Please design the fan wheel for a small robot vacuum cleaner.

It hangs on a motor shaft 2.0 mm across, knurled, which comes from above and ends 1.4 mm above the floor of the fan chamber. The floor is the datum. The chamber's roof is at 9.0, and its spiral wall comes no closer than 32.5 mm to the axis.

Air enters through the roof, in a ring between radius 12.2 and 20, and leaves outward into the spiral, which opens for anticlockwise rotation seen from above.

The motor gives 3.8 mN m at 14,000 rpm and 15 mN m stalled. We want at least 1,000 Pa of suction at closed inlet. Fine dust passes the filter now and then. The wheel must stay on the shaft without a screw, since nothing can be reached once the chamber is shut. We build 100,000 a year, one wheel in each.

Suction settles the diameter. At 60 mm and 14,000 rpm the tip runs at 44 m/s, and half of ρu² is about 1,150 Pa, to be confirmed by test. That leaves 2.5 mm to the spiral wall.

Nine blades, 1.5 mm thick, run from radius 16.3, under the inlet, to 29.7, and trail by 38 degrees. Backward curving keeps the motor's load from climbing steeply with the flow. They stand on a 1.4 mm disc, 1 mm above the floor, and end 0.7 below the roof. With no upper disc, blades and bore come from one mould half, without slides.

Injection-moulded acetal is light and tough, and grips a shaft well. The bore is 1.96, a 0.04 press on the knurled shaft over about 6 mm of length. At stall it must hold 15 mN m, or 15 N at the shaft's surface. The hub blends into the disc with a 1.5 mm radius. The gate sits under the hub, so the wheel fills evenly and stays near balance.

The model, in build123d:

```python
"""Impeller."""

from functools import cache
from math import cos, radians, sin, tan
from build123d import *

WALL = 2.0
DRAFT = 1.0
RIB_DRAFT = 0.6
UNDER_Z = 13.0
FLOOR_Z = UNDER_Z + WALL
MOTOR_SHAFT_D = 2.0
STEEL_PRESS = 0.02
IMPELLER_R = 30.0
SCROLL_Z = 24.0
CUT = Mode.SUBTRACT


def polar(r, angle, centre=(0, 0)):
    return centre[0] + r * cos(radians(angle)), centre[1] + r * sin(radians(angle))


def facing_up(edges):
    face = Face(Wire(edges))
    return face if face.normal_at().Z > 0 else -face


def outline(*corners):
    """A face through corners (x, y), or (x, y, radius) where they are rounded."""
    points, turns, edges = [Vector(c[0], c[1]) for c in corners], [], []
    for k, corner in enumerate(corners):
        p, r = points[k], corner[2] if len(corner) > 2 else 0
        u, v = (points[k - 1] - p).normalized(), (points[(k + 1) % len(points)] - p).normalized()
        half = radians(u.get_angle(v)) / 2
        turns.append((p + u * (r / tan(half)), p + (u + v).normalized() * (r / sin(half) - r), p + v * (r / tan(half))) if r else (p,))
    for k, turn in enumerate(turns):
        if (turn[0] - turns[k - 1][-1]).length > 1e-6:
            edges.append(Edge.make_line(turns[k - 1][-1], turn[0]))
        if len(turn) == 3:
            edges.append(Edge.make_three_point_arc(*turn))
    return facing_up(edges)


def drafted(sketch, z0, z1, angle=DRAFT):
    """The sketch extruded from z0 to z1, its walls leaning in toward z1."""
    way = 1 if z1 > z0 else -1
    solid = Solid.extrude(sketch.face().translate((0, 0, z0)), (0, 0, z1 - z0))
    walls = [f for f in solid.faces() if abs(f.normal_at().Z) < 0.5]
    return solid.draft(walls, Plane((0, 0, z0), z_dir=(0, 0, way)), angle) if angle else solid


def turned(*profile, at=(0, 0)):
    """A profile of (r, z) corners revolved about an upright axis."""
    return Solid.revolve(Plane.XZ * outline(*profile), 360, Axis.Z).moved(Location((*at, 0)))


def pilot(d, mouth, end, at=(0, 0), lead=0.3, angle=RIB_DRAFT):
    """A cored hole with a lead-in at its mouth."""
    way, narrow = 1 if end > mouth else -1, (abs(end - mouth) - lead) * tan(radians(angle))
    return turned((0, mouth), (d / 2 + lead, mouth), (d / 2, mouth + way * lead), (d / 2 - narrow, end), (0, end), at=at)


def socket(d, mouth, end, at=(0, 0), lead=0.3):
    """The seat of a pin, peg or shaft: it has no draft."""
    return pilot(d, mouth, end, at, lead, 0)


IMPELLER_Z, BLADES = FLOOR_Z + 1, 9


@cache
def make_impeller():
    """Backward-curved blades; it turns anticlockwise, seen from above. The fan chamber's floor, the datum, is at z = 15."""
    plate, tip = IMPELLER_Z + 1.4, SCROLL_Z - 0.7
    with BuildSketch() as blade:
        SlotArc(Edge.make_three_point_arc(polar(17, 0), polar(23.5, -17), polar(IMPELLER_R - 1, -38)), 1.5)
    with BuildPart() as impeller:
        add(turned((0, IMPELLER_Z), (IMPELLER_R, IMPELLER_Z), (IMPELLER_R, plate), (3, plate, 1.5), (2.6, tip - 0.8), (0, tip - 0.8)))
        with PolarLocations(0, BLADES):
            add(drafted(blade.sketch, plate - 0.3, tip))
        add(socket(MOTOR_SHAFT_D - 2 * STEEL_PRESS, tip - 0.8, IMPELLER_Z), mode=CUT)
    return impeller.part


result = make_impeller()
```
